This part earths a drive tray's front to the bay above and below, at contacts no more than 15 mm apart. In mm: x across, y rearward from the tray's face, z from mid-height.

It sits on a steel plate, x ±52.4, with flange faces at z ±13.65 and its rear face at y 19. The flanges start at y 9.6, or 6.1 near the pivot. Each has eight notches 6.3 wide, 11.25 apart from x -40.1, open from y 11 rearward and down to z ±11.6. The bay stands 0.2 to 1.0 off the flanges.

Keep clear:
- countersunk rivets, heads 4.8, in sinks 4 wide at the plate's surface, at x -47.2 and 45.8, y 14.4; they can clamp this part
- pivot pin at (-49.3, 9.6), 2.8 wide above, 3.7 below
- snap slots, x 27 to 39, y 13 to 15
- claws, x below -46.1, z ±3.1 to 6.5
- a rail lip, x below -47.9, z below -10.7
- the two side rails, beyond x ±51 at the plate's rear face; their tabs lie under the flanges
- the plate's 82 vents, 4 wide

200,000 a year.

The contacts must follow a gap that varies by 0.8 mm and spring back each time, so the part is 0.1 mm stainless spring strip (301), made in a progressive die. It folds round the plate's rear and both flanges.

Each notch gets one finger, 5.3 mm wide with 0.5 mm free on each side. That makes eight above and eight below, 11.25 mm apart. A finger rises from the rear web, arches to 1.4 mm above the plate, and dips its free tip below the flange's surface, so a passing edge can't catch it. At the widest gap of 1.0 mm it is still pressed by 0.4 mm. Pressed flat, it should stay elastic; the stress is estimated at just under 1,000 MPa and is to be tested.

The rivet holes are 4.2 mm, smaller than the 4.8 mm heads, so the rivets pinch the foil's rims against the plate. The vents repeat the plate's own, and the claw notches are 0.3 mm longer than the plate's.

The model, in FreeCAD:

```python
"""EMI shield. Each finger rises from the web, arches over its notch in the front plate and dips its free tip into it."""

import FreeCAD as App
import Part
from FreeCAD import Vector
from math import asin, cos, degrees, dist, radians, sin, tan

HALF_H = 13.75
SEAM_Y = 9.6
BACK_Y = 19
T, BEND_R, FOIL, FOIL_R = 0.91, 0.8, 0.1, 0.6
PLATE_Z, WEB_Y = HALF_H - FOIL, BACK_Y - T
SEAT_Z = PLATE_Z - 2 * T
FLANGE_X, SHIELD_X = 52.4, -0.7
RIVET_PITCH = 93
RIVET_Y = 14.4
RIVET_SINK = 4
CORNERS = [(SHIELD_X + way * RIVET_PITCH / 2, RIVET_Y) for way in (-1, 1)]
FINGERS, FINGER_PITCH, FINGER_W, FINGER_SLIT, FINGER_R, FINGER_RISE = 8, 11.25, 5.3, 0.5, 1.2, 1.3
FINGER_KNEE, FINGER_CREST, FINGER_TIP, NOTCH_Y, NOTCH_Z = 17.9, 15.2, 12.1, 11, 11.6
FINGER_X = [SHIELD_X + (i - (FINGERS - 1) / 2) * FINGER_PITCH for i in range(FINGERS)]
SNAP_Y0 = 13
SNAP_Y1 = 15
VENT_X, VENT_D, VENT_PITCH, VENT_COLUMNS = -39, 4, 5, 18
RAIL_X = 51
TAB_END = 17.2
LIP_X = -48.3
PIVOT_X = -49.3
EAR = 3.5
PIVOT = (PIVOT_X, SEAM_Y)
PIN_SINKS = {1: 2.8, -1: 3.7}  # countersink, above and below
CLAW_Z0 = 3.4
CLAW_Z1 = 6.2
CLAW_GAP = 0.3
STOP_X = 3.2
BUTTON_Z = 9.6
HINGE = (37, 2.8)
CATCH_R = 20
SPRING_X = 29.6
LIFT = HALF_H + FINGER_RISE
Y_AXIS, Z_AXIS = Vector(0, 1, 0), Vector(0, 0, 1)


def polar(centre, r, angle):
    return centre[0] + r * cos(radians(angle)), centre[1] + r * sin(radians(angle))


def block(low, high):
    """A box between two opposite corners."""
    return Part.makeBox(*(high - low), low)


def rounded(solid, radius, axis):
    """Fillets the straight edges that run along the axis."""
    edges = [e for e in solid.Edges if e.tangentAt(e.FirstParameter).cross(axis).Length < 1e-6]
    return solid.makeFillet(radius, edges)


def strip(x, points, radii, thickness, width):
    """A bent strip, whose section lies to the left of the line through the points."""
    points = [Vector(x, *p) for p in points]
    ways = [(q - p).normalize() for p, q in zip(points, points[1:])]
    path = [(points[0], ways[0])]
    for p, r, way_in, way_out in zip(points[1:], radii, ways, ways[1:]):
        half = way_in.getAngle(way_out) / 2
        setback = r * tan(half)
        middle = p + (way_out - way_in).normalize() * (r / cos(half) - r)
        path += [
            (p - way_in * setback, way_in),
            (middle, (way_in + way_out).normalize()),
            (p + way_out * setback, way_out),
        ]
    path.append((points[-1], ways[-1]))
    near = [p for p, way in path]
    far = [p + Vector(0, -way.z, way.y) * thickness for p, way in path]
    edges = [Part.makeLine(near[0], far[0]), Part.makeLine(near[-1], far[-1])]
    for line in (near, far):
        edges += [Part.makeLine(p, q) for p, q in zip(line[::3], line[1::3])]
        edges += [Part.Arc(*bend).toShape() for bend in zip(line[1::3], line[2::3], line[3::3])]
    section = Part.Wire(Part.sortEdges(edges)[0])
    return Part.Face(section).extrude(Vector(width, 0, 0))


EAR_EDGE = [(-FLANGE_X, SEAM_Y - EAR), (PIVOT_X + 0.6, SEAM_Y - EAR), (PIVOT_X + 3.8, SEAM_Y), (FLANGE_X, SEAM_Y)]
TOE_ANGLE = 180 - degrees(asin((WEB_Y - HINGE[1]) / CATCH_R))  # where the pressed button meets the front plate
VENT_GRID = [(VENT_X + VENT_PITCH * (i + row % 2 / 2), row * VENT_PITCH * sin(radians(60)))
             for row in range(3) for i in range(VENT_COLUMNS - row % 2)]
VENTS = [p for p in VENT_GRID if dist(p, (SPRING_X, 0)) > 5.5 and dist(p, (polar(HINGE, CATCH_R, TOE_ANGLE)[0], BUTTON_Z - 1)) > 3]

# The upper half of the shield
rear, reach = [(FLANGE_X, TAB_END), (RAIL_X, TAB_END + 0.9), (RAIL_X, BACK_Y + 3)], FINGER_W / 2 + FINGER_SLIT
corners = [*EAR_EDGE, *rear, *[(-u, v) for u, v in rear[::-1]]]  # the flange covers the tabs, the web fits between the rails
profile = Part.makePolygon([Vector(u, v, -LIFT) for u, v in corners + corners[:1]])
outline = rounded(Part.Face(profile).extrude(Vector(0, 0, 2 * LIFT)), 0.6, Z_AXIS)
notches = [
    rounded(block(Vector(x - reach, NOTCH_Y, NOTCH_Z), Vector(x + reach, BACK_Y + 1, NOTCH_Z + 3)), 0.4, Z_AXIS)
    for x in FINGER_X
]
snap = block(Vector(FINGER_X[-2], SNAP_Y0, NOTCH_Z), Vector(FINGER_X[-1], SNAP_Y1, NOTCH_Z + 3))
claw_notch = rounded(
    block(
        Vector(-FLANGE_X, TAB_END, CLAW_Z0 - CLAW_GAP),
        Vector(PIVOT_X + STOP_X + CLAW_GAP, TAB_END + 3, CLAW_Z1 + CLAW_GAP),
    ),
    0.3,
    Y_AXIS,
)
shield = strip(-FLANGE_X, [(0, PLATE_Z), (BACK_Y, PLATE_Z), (BACK_Y, 0)], [FOIL_R], FOIL, 2 * FLANGE_X)
shield = shield.common(outline)
for cutter in [*notches, snap, claw_notch]:
    shield = shield.cut(cutter)

finger = [(FINGER_TIP, PLATE_Z - 0.3), (FINGER_CREST, PLATE_Z + FINGER_RISE + 0.16), (FINGER_KNEE, PLATE_Z), (BACK_Y, PLATE_Z), (BACK_Y, NOTCH_Z)]
for x in FINGER_X:
    shield = shield.fuse(strip(x - FINGER_W / 2, finger, (FINGER_R, FINGER_R, FOIL_R), FOIL, FINGER_W))

# the rivets' heads pinch these rims
for x, y in CORNERS:
    shield = shield.cut(Part.makeCylinder(RIVET_SINK / 2 + FOIL, 2 * LIFT, Vector(x, y, -LIFT)))
shield = shield.fuse(shield.mirror(Vector(0, 0, 0), Z_AXIS)).removeSplitter()  # the lower fingers

# The vents of both halves, which share the middle row
for x, z in VENTS:
    for vent_z in {z, -z}:
        shield = shield.cut(Part.makeCylinder(VENT_D / 2, 3, Vector(x, TAB_END, vent_z), Y_AXIS))

# Opens the corner through which the pivot rail's lip runs
opening = block(
    Vector(-FLANGE_X - 1, TAB_END - 0.1, -LIFT),
    Vector(LIP_X + 0.4, TAB_END + 2.9, BEND_R - SEAT_Z + 0.3),
)
shield = shield.cut(rounded(opening, 0.4, Y_AXIS))
for way, sink in PIN_SINKS.items():
    shield = shield.cut(Part.makeCylinder((sink + 0.2) / 2, FOIL, Vector(*PIVOT, way * PLATE_Z), Z_AXIS * way))

result = shield
Part.show(result)
```
